A flow controller for nitrous oxide bolts down onto a flat base block. This piece leads the gas from the controller's body down into that base. Datum: port axis, z up from the base, body toward -x.

- Base: bore 4.6 mm, gasket counterbore 7.8 x 1.0, M5 threads at y = ±15, bolted from above.
- Gasket: 7.6 across, seated 1.0 deep in this piece. A sleeve round it, 8.6 inside, 10.3 outside and 3.7 long, is pushed wholly in at mounting. Helium and a pin must reach it from above. A slit ring 0.2 thick joins gasket and sleeve, and lies up to 0.24 inside the port face.
- Body joint: plane at x = -7.9, gas axis at z = 14. About that axis: a nickel sealing ring 17 across, held in a separate 1 mm steel plate between body and block, four M4 screws on a 19 mm square pulling 24 kN together, and two 2 mm dowels at y = ±12, standing 3 mm out of the plate.
- Room: x up to 12.6, width 43, height 28.3.
- Proof 10 bar, vacuum in service. No rubber, oil, paint or zinc in the gas.
- 3,000 a year.

Two metal seals at right angles decide how this block is made. I mill it from 316L, 14.5 x 39 x 28 mm, turn the port face and lap the joint face.

The gas path is two straight drillings, 4.6 up from the port and 4.0 in from the joint. They meet at z = 14, so no end needs a plug.

A ring groove, 8.5 to 10.4 across and 3.8 deep, takes the 3.7 mm sleeve with 0.1 to spare. It leaves a 0.35 mm wall round the gasket's counterbore. A 2.1 mm hole from the top, at x = 4.8, breaks into the groove for helium and the pin.

A pad 18 across stands 0.15 proud, so the block bears on the base round the gasket and not at its far ends.

The M4 heads sit 4 mm deep in notches, flush with the outer face, with 10.5 mm of steel under them. Dowel holes of 2.03 are 4.5 deep, so the dowels never bottom.

CAD program (CadQuery, mm):

```python
"""Outlet block."""

from math import radians, tan
import cadquery as cq

PORT_PITCH, PORT_D, CROSS_D = 79.8, 4.6, 4
BOLT_PITCH, BOLT_HOLE = 30, 5.5
BOLT_SEAT_W = 10
BOLT_SEAT_DEPTH = 0.4
BLOCK_T, BLOCK_W, BLOCK_H = 14.5, 39, 28
PAD_D, PAD_H = 18, 0.15
W_SEAL_D, W_SEAL_DEPTH = 7.8, 1
RECESS_D, RECESS_DEPTH = 10.4, 0.25  # room for the slit ring between gasket and sleeve
TRENCH_D, TRENCH_DEPTH = 8.5, 3.8  # a flat base pushes the retainer wholly back into this ring groove
LEAK_D, LEAK_X = 2.1, 4.8  # helium test hole in the top
LEAK_DEPTH = 24.5  # it opens into the ring groove, where a pin pushes a used retainer out
END_PITCH, END_HOLE, HEAD_SEAT_D, HEAD_SEAT_DEPTH = 19, 4.3, 7.5, 4
PLATE_T = 1
DOWEL_D = 2
DOWEL_PITCH = 24
DOWEL_DEPTH = 4.5
SLIP = 0.03  # clearance of registers
BODY_L = 62
AXIS_Z, PORT_DEPTH = 14, 15.5  # the flow's axis and the port's drilling
BLOCK_IN = BODY_L / 2 + PLATE_T - PORT_PITCH / 2
BLOCK_OUT = BLOCK_IN + BLOCK_T


def revolved(*section):
    """A solid of revolution about z, from (radius, z) points."""
    return cq.Workplane("XZ").polyline(section).close().revolve(360, (0, 0), (0, 1))


def ring(outside, inside, height):
    return cq.Workplane("XY").circle(outside / 2).circle(inside / 2).extrude(height)


def drilling(d, depth):
    """What a 140 degree drill takes out, from z = 0 downward."""
    return revolved((0, 0), (0, -depth - d / 2 * tan(radians(20))), (d / 2, -depth), (d / 2, 0))


INNER_FACE = cq.Plane(origin=(BLOCK_IN, 0, AXIS_Z), xDir=(0, 1, 0), normal=(-1, 0, 0))
OUTER_FACE = cq.Plane(origin=(BLOCK_OUT, 0, AXIS_Z), xDir=(0, 1, 0), normal=(1, 0, 0))


def end_block():
    """Origin at the port's mouth; the body lies toward -x."""
    port = drilling(PORT_D, PORT_DEPTH).rotate((0, 0, 0), (1, 0, 0), 180)
    cross = (
        drilling(CROSS_D, -BLOCK_IN)
        .rotate((0, 0, 0), (0, 1, 0), -90)
        .translate((BLOCK_IN, 0, AXIS_Z))
    )
    leak = drilling(LEAK_D, LEAK_DEPTH).translate((LEAK_X, 0, BLOCK_H))
    bolts = [(0, -BOLT_PITCH / 2), (0, BOLT_PITCH / 2)]
    seat_y = (BOLT_PITCH + BOLT_SEAT_W) / 2
    return (
        cq.Workplane("XY", origin=(BLOCK_IN, 0, 0))
        .box(BLOCK_T, BLOCK_W, BLOCK_H, centered=(False, True, False))
        .cut(ring(2 * BLOCK_W, PAD_D, PAD_H))
        .copyWorkplane(cq.Workplane("XY"))
        .circle(W_SEAL_D / 2)
        .cutBlind(W_SEAL_DEPTH)
        .copyWorkplane(cq.Workplane("XY"))
        .circle(RECESS_D / 2)
        .cutBlind(RECESS_DEPTH)
        .cut(port)
        .cut(ring(RECESS_D, TRENCH_D, TRENCH_DEPTH))
        .cut(cross)
        .copyWorkplane(cq.Workplane(INNER_FACE))
        .pushPoints([(-DOWEL_PITCH / 2, 0), (DOWEL_PITCH / 2, 0)])
        .hole(DOWEL_D + SLIP, DOWEL_DEPTH)
        .copyWorkplane(cq.Workplane("XY", origin=(0, 0, BLOCK_H)))
        .pushPoints(bolts)
        .hole(BOLT_HOLE)
        .copyWorkplane(cq.Workplane("XY", origin=(0, 0, BLOCK_H)))
        .pushPoints([(0, -seat_y), (0, seat_y)])
        .slot2D(2 * BOLT_SEAT_W, BOLT_SEAT_W, 90)
        .cutBlind(-BOLT_SEAT_DEPTH)
        .cut(leak)
        .copyWorkplane(cq.Workplane(OUTER_FACE))
        .rarray(END_PITCH, END_PITCH, 2, 2)
        .cboreHole(END_HOLE, HEAD_SEAT_D, HEAD_SEAT_DEPTH)
    )


block = (
    end_block()
    .copyWorkplane(cq.Workplane(OUTER_FACE))
    .rarray(END_PITCH, END_PITCH + HEAD_SEAT_D, 2, 2)
    .rect(HEAD_SEAT_D, HEAD_SEAT_D)
    .cutBlind(-HEAD_SEAT_DEPTH)
)

result = block
```
